- Task: keep a spanner off the left clamp bolt of a live busbar tap-off box while its front cover is on. The shield comes away with the cover.
- Datum, mm: x from the cover's left edge, y back from its face, z from mid-height.
- Cover: left rim's inner face at x 1.5, reaching back to y 25; fixing points at y 15, z ±52. The cover itself closes the front.
- Clamp bolt: 16 across flats, at x 27.5, z 0, head at y 171. The clamp fills x 17 to 43 and z ±97 as far back as y 230.
- Box end wall: x 43. Trunking face: y 256.
- A bracket above the clamp, z 98 to 203, has a leg at x 39 to 43 from y 188 and a plate at y 224 to 228 from x 5.
- Indoors, no working load. 1,000 a year.

A spanner could reach the bolt from the side, from above or from below, so the shield is a channel that closes those three ways. It is 1.5 mm galvanised steel, laser-cut, bent twice and powder-coated; at this volume that needs no tool of its own.

The web lies against the inside of the cover's rim, held by two rivets in 4.1 mm holes. It runs from y 4 to y 252, which leaves 4 mm to the trunking.

The flanges stand 212 mm apart over their outsides, clear of the clamp. They end at x 35, and the 8 mm left to the end wall is too narrow for a socket on a 16 mm hexagon.

The bracket decides the rear. The flanges stop at y 220, 4 mm ahead of its plate. Only the web goes on, narrowed to 205 mm, and passes the bracket's edge with 2 mm to spare.

The part in build123d (millimetres):

```python
"""Shield. Comes off with the cover, and until then keeps a spanner from the left clamp's bolt."""

from build123d import *

EDGE = 0.3  # edge break on sheets that hands meet and that are too large for the tumbler
DEPTH = 252
RIM = 25
SHEET = 1.5
SHIELD_H, SHIELD_W = 212, 35
SHIELD_RIVETS = [(0, 15, z) for z in (52, -52)]
BRACKET_Y = 224
FRONT = (0, -1, 0)
UP = (0, 0, 1)
RIGHT = (1, 0, 0)


def on(point, way=FRONT, turn=0):
    """A place at point whose z axis runs along way."""
    return Plane(point, x_dir=UP if way[0] else RIGHT, z_dir=way).location * Rot(Z=turn)


def bent(plane, middle, t, start, end, radius=None):
    """Sheet folded along its middle line in plane, from start to end across it; the inside radius is t unless given."""
    with BuildPart() as sheet:
        with BuildSketch(plane.offset(start)):
            with BuildLine():
                FilletPolyline(middle, radius=(radius or t) + t / 2)
            trace(line_width=t)
        extrude(amount=end - start, dir=plane.z_dir)
    return sheet.part


def deburred(sheet, t, edge, shortest=5):
    """The sheet with its outline and windows broken by edge, or as cut if that is 0; round holes and shorter edges stay square."""
    with BuildPart() as piece:
        add(sheet)
        if edge:
            cuts = piece.faces().filter_by(lambda f: 2 * f.area < t * f.outer_wire().length)
            rims = set(cuts.edges()) & set((piece.faces() - cuts).edges())
            chamfer([e for e in piece.edges() if e in rims and not e.is_closed and e.length > shortest], edge)
    return piece.part


def holes(points, d, way=UP, reach=12):
    """Holes in the part being built, to both sides of each point."""
    with Locations([on(p, way) for p in points]):
        Cylinder(d / 2, 2 * reach, mode=Mode.SUBTRACT)


def block(low, high, mode=Mode.ADD):
    with Locations(low):
        Box(*(b - a for a, b in zip(low, high)), align=Align.MIN, mode=mode)


edge = EDGE

x, z, web = 1.5 * SHEET, (SHIELD_H - SHEET) / 2, SHIELD_H / 2 - 2 * SHEET - 0.5
with BuildPart() as shield:
    add(bent(Plane.XZ, [(SHIELD_W, z), (x, z), (x, -z), (SHIELD_W, -z)], SHEET, 4 - BRACKET_Y, -4))
    block((SHEET, RIM, -web), (2 * SHEET, DEPTH, web))
    holes(SHIELD_RIVETS, 4.1, RIGHT)

result = deburred(shield.part, SHEET, edge)
```
